Design the driven axle of a self-balancing foot unit, 10 a year, which turns at up to 265 rpm with 10 N m and may have 2,000 N on either one of its two wheels. Along the axle from the middle between the wheels, two hubs with a bore of 16 fill 2 to 20 on each side, 2 mm spacers follow, bearings of 15 x 32 x 9 lie from 22 to 31 on each side, and on the right another 2 mm spacer and a belt pulley of bore 14 from 33 to 52, whose belt pulls 360 N sideways. Hubs and pulley are driven by 5 x 5 keys, 12 and 16 long, and everything on the axle is drawn together from both ends by washers with M5 screws.

With 2,000 N on one wheel the nearer bearing carries 1,415 N, and the axle bends by 1,415 x 15.5 = 22 N m under that wheel. The 16 mm seat, weakened by its 3 mm keyway, then sees about 68 MPa. 42CrMo4 takes that easily, with room for the shock of a footfall.

A collar, 20 across and 4 wide, sits in the middle and sets the gap between the wheels. From there the seats step down outward, 16, 15 and on the right 14, so each part slides over the smaller seats to its own. Each half is turned toward the collar, and all seats are ground in one set-up to run true.

Both ends stop 0.2 short of the stack, so the washers press on the parts and not on the axle. The M5 threads are 14 deep. The keyways are closed at both ends and hold their keys lengthways.

The part in CadQuery (millimetres):

```python
"""Axle."""

import cadquery as cq

LEAD_IN = 0.5
PITCH = {3: 0.5, 4: 0.7, 5: 0.8, 6: 1.0, 10: 1.5}  # ISO metric coarse
CARRIER_Y = 21
CARRIER_T = 10
CARRIER_OUT = CARRIER_Y + CARRIER_T
WHEEL_W = 18
WHEEL_GAP = 4
HUB_BORE = 16
BEARING = (15, 32, 9)
COLLAR_D = 20
SPACER_T = 2
PULLEY_SEAT = 14
NIP = 0.2
AXLE_KEY, WHEEL_KEY_L, PULLEY_KEY_L = (5, 3, 2.3), 12, 16  # DIN 6885: width, depth in the shaft, depth in the hub
FIT = 0.02
WHEEL_OUT = WHEEL_GAP / 2 + WHEEL_W
PULLEY_W = 19
PULLEY_Y = CARRIER_OUT + SPACER_T


def tapped(body, face, d, depth):
    """Blind threads, drilled three pitches deeper than they are tapped."""
    body = body.faces(face).workplane(origin=(0, 0, 0)).hole(d, depth)
    return body.faces(face).workplane(origin=(0, 0, 0)).hole(d - PITCH[d], depth + 3 * PITCH[d])


AXLE_ENDS = (NIP - CARRIER_OUT, PULLEY_Y + PULLEY_W - NIP)  # short of the stack, so that the end screws clamp it
AXLE_STEPS = [(BEARING[0], AXLE_ENDS[0], NIP - WHEEL_OUT), (HUB_BORE - FIT, NIP - WHEEL_OUT, -WHEEL_GAP / 2), (COLLAR_D, -WHEEL_GAP / 2, WHEEL_GAP / 2),
              (HUB_BORE - FIT, WHEEL_GAP / 2, WHEEL_OUT - NIP), (BEARING[0], WHEEL_OUT - NIP, PULLEY_Y - NIP), (PULLEY_SEAT - FIT, PULLEY_Y - NIP, AXLE_ENDS[1])]
WHEEL_MID = (WHEEL_GAP + WHEEL_W) / 2
KEYWAYS = [(HUB_BORE, -WHEEL_MID, WHEEL_KEY_L), (HUB_BORE, WHEEL_MID, WHEEL_KEY_L), (PULLEY_SEAT, PULLEY_Y + PULLEY_W / 2, PULLEY_KEY_L)]  # seat, middle, length
AXLE_THREAD = 14

profile = [(d / 2, z) for d, start, end in AXLE_STEPS for z in (start, end)]
axle = (
    cq.Workplane("XZ")
    .polyline([(0, AXLE_ENDS[0]), *profile, (0, AXLE_ENDS[1])])
    .close()
    .revolve(360, (0, 0, 0), (0, 1, 0))
    .faces("<Z or >Z")
    .edges()
    .chamfer(LEAD_IN)
)
for d, z, length in KEYWAYS:
    seat = cq.Plane(origin=(d / 2 - AXLE_KEY[1], 0, z), xDir=(0, 0, 1), normal=(1, 0, 0))
    axle = axle.cut(cq.Workplane(seat).slot2D(length, AXLE_KEY[0]).extrude(AXLE_KEY[0]))
for face in ("<Z", ">Z"):
    axle = tapped(axle, face, 5, AXLE_THREAD)

result = axle
```
